This part joins the rim of a skid-steered tractor's wheel to its hub. The hub has a 128 mm pilot and six M14 studs on a 160 mm circle, whose nuts have 90° cones 23.5 mm across and clamp with 50 kN each; the rim offers the inboard face of a centre flange with a 424 mm bore, and behind it, past a 6 mm corner radius, a wall that widens from 454 mm across inside at 5 mm from the flange to 459 mm at 22 mm. Each wheel carries 3.2 kN and up to 1780 N m of drive torque, and every turn scrubs the 900 mm tyre sideways with 2.1 kN, reversing; the yearly need is 400 pieces, exposed to grit and de-icer.

Side scrub rules here: 2.1 kN at a radius of 450 mm bends the disc by 0.94 kN m, back and forth, so fatigue sets the thickness. I use 10 mm S355, laser-cut and folded. Estimated stresses beside the studs are 130 to 157 MPa, still to be tested.

The disc has three lobes of 222 mm radius, which overlap the rim's flange by 10 mm and are welded to it. Between them the sheet folds inboard into lips that reach 58 mm and stiffen it. The folds run out along the rim, without a notch where a crack could start.

The nuts' cones sit in 90° countersinks, left bare so that no paint creeps under the clamp. Friction alone carries 6 × 50 kN × 0.15 × 0.08 m = 3.6 kN m, twice the drive torque. The centre hole is 128.4 mm. There are also three 10 mm holes, one in each lobe.

The model, in CadQuery:

```python
"""Wheel disc."""

import math
import cadquery as cq

BEND_R = {1.5: 2, 2: 2.5, 3: 3.5, 4: 5, 5: 6.5, 6: 7.5, 10: 22.5}  # inside radius by sheet thickness
CLEAR = {3: 3.4, 4: 4.5, 5: 5.5, 6: 6.6, 8: 9, 10: 11, 12: 13.5, 14: 15.5, 16: 17.5}
DISC_T, DISC_R, DISC_CHORD, DISC_LIP, DISC_SPAN = 10, 222, 158, 58, (320, 200)  # thick enough for the side scrub of skid steering, in fatigue
DISC_HOLES_PCD = 278
STUD_PCD, PILOT_D = 160, 128
NUT_SEAT = 23.5


def oblong(xs, ys):
    return [(xs[0], ys[0], 0), (xs[1], ys[0], 0), (xs[1], ys[1], 0), (xs[0], ys[1], 0)]


def wheel_blank():
    """Three lobes, with a stiffening lip folded inboard along each side. The folds run out along the rim, and leave no notch for a crack to start from."""
    r, chord = BEND_R[DISC_T], DISC_CHORD - DISC_T
    flat, (root, tip) = chord - r, [span / 2 for span in DISC_SPAN]
    reach = math.sqrt(DISC_R ** 2 - flat ** 2)

    sections = []
    for angle in range(0, 91, 15):
        half = reach + (root - reach) * angle / 90
        section = cq.Wire.makePolygon(
            [cq.Vector(*p) for p in oblong((r - 5, r + DISC_T + 5), (half, -half))], close=True
        )
        sections.append(section.moved(cq.Location(cq.Vector(flat, 0, -r), cq.Vector(0, 1, 0), angle - 90)))

    bent_sheet = (
        cq.Workplane("XZ")
        .moveTo(0, 0)
        .lineTo(flat, 0)
        .tangentArcPoint((chord, -r), relative=False)
        .lineTo(chord, -DISC_LIP)
        .lineTo(DISC_CHORD, -DISC_LIP)
        .lineTo(DISC_CHORD, -r)
        .tangentArcPoint((flat, DISC_T), relative=False)
        .lineTo(0, DISC_T)
        .close()
        .extrude(DISC_R, both=True)
    )
    flange = (
        cq.Workplane("YZ", origin=(chord, 0, 0))
        .polyline([(-root, -r), (root, -r), (tip, -DISC_LIP), (-tip, -DISC_LIP)])
        .close()
        .extrude(DISC_T)
    )
    lip = cq.Workplane(obj=cq.Solid.makeLoft(sections)).intersect(bent_sheet).union(flange)

    wheel = (
        cq.Workplane("XY")
        .polygon(3, 2 * flat / math.cos(math.pi / 3))
        .extrude(DISC_T)
        .intersect(cq.Workplane("XY").circle(DISC_R).extrude(DISC_T))
    )
    for angle in (60, 180, 300):
        wheel = wheel.union(lip.rotate((0, 0, 0), (0, 0, 1), angle))

    return (
        wheel.copyWorkplane(cq.Workplane("XY", origin=(0, 0, DISC_T)))
        .pushPoints([(0, 0)])
        .hole(PILOT_D + 0.4)
        .polarArray(DISC_HOLES_PCD / 2, 0, 360, 3)
        .hole(10)
    )


result = (
    wheel_blank()
    .copyWorkplane(cq.Workplane("XY", origin=(0, 0, DISC_T)))
    .polarArray(STUD_PCD / 2, 0, 360, 6)
    .cskHole(CLEAR[14], NUT_SEAT, 90)
)
```
